The highest vapour nozzle of a diffusion pump sits on the end of a vertical aluminium tube. This piece closes the tube, lets vapour through, and forms the nozzle's lower lip. Heights are from the tube's end.
- Tube: 90 mm outside, 86 inside; the joint is permanent.
- Lip: radius 45, top at height 6.
- A flat cap with an 8.5 mm centre hole must rest with its underside at height 10, so that a 4 mm gap runs all round.
- A spring presses the cap down with about 40 N.
- An 8 mm rod stands on the pump's axis. The tube is lowered over it blind, from above, and the rod must find its way through.
- Vapour near 200 °C. 150 a year.

The gap matters most here, so lip and cap seat belong in one turned piece. A 20 mm hub stands 4 mm above the rim and sets the gap directly. The 6 mm rim sits on the tube's end, and a spigot of 85.6 mm, 8 mm long, centres it with 0.2 mm a side.

Vapour passes six holes of 22 mm on a 54 mm circle. That is 2,280 mm² against at most 2π × 45 × 4 = 1,130 in the nozzle, so the nozzle does the throttling. The webs between holes are 5 mm.

Nobody can see the rod's tip during assembly. The 8.5 mm centre hole therefore opens below into a 90° funnel 28 mm wide, which catches a tip up to 10 mm off centre. The metal is 6061 bar, which turns cleanly and can be welded to the tube.

The part in OpenSCAD (millimetres):

```openscad
// Orifice plug. z = 0 is the top of the rim, 6 mm above the tube's end.

$fn = 192;

NOZZLE_1 = [45, 1140];
JET_T = 2;
JET_GAP = 4;
ORIFICE_RIM = 6;
ORIFICE_SPIGOT = 8;
ORIFICE_HUB = 20;
ORIFICE_HOLES = [54, 6, 22];  // circle, count, diameter
ORIFICE_FUNNEL = 28;
CHIMNEY_D = 2 * NOZZLE_1[0];
ROD_HOLE = 8.5;
eps = 0.01;

// Holes that straddle the x axis.
module bolt_circle(circle, count) {
    for (i = [0 : count - 1])
        rotate([0, 0, (i + 0.5) * 360 / count])
            translate([circle / 2, 0, 0])
                children();
}

ORIFICE_FIT = CHIMNEY_D - 2 * JET_T - 0.4;
ORIFICE_H = ORIFICE_RIM + ORIFICE_SPIGOT;

module plug() {
    difference() {
        union() {
            // rim, chamfered at the top
            rotate_extrude()
                polygon([
                    [0, -ORIFICE_RIM],
                    [CHIMNEY_D / 2, -ORIFICE_RIM],
                    [CHIMNEY_D / 2, -JET_T],
                    [CHIMNEY_D / 2 - JET_T, 0],
                    [0, 0]
                ]);
            // spigot
            translate([0, 0, -ORIFICE_H])
                cylinder(d = ORIFICE_FIT, h = ORIFICE_H);
            // sets the top nozzle's gap
            translate([0, 0, -eps])
                cylinder(d = ORIFICE_HUB, h = JET_GAP + eps);
        }

        translate([0, 0, -ORIFICE_H - eps]) {
            cylinder(d = ROD_HOLE, h = ORIFICE_H + JET_GAP + 2 * eps);
            // 90 degree funnel, finds the rod's tip as the stack is lowered
            cylinder(r1 = ORIFICE_FUNNEL / 2 + eps, r2 = 0, h = ORIFICE_FUNNEL / 2 + eps);
            bolt_circle(ORIFICE_HOLES[0], ORIFICE_HOLES[1])
                cylinder(d = ORIFICE_HOLES[2], h = ORIFICE_H + 2 * eps);
        }
    }
}

plug();
```
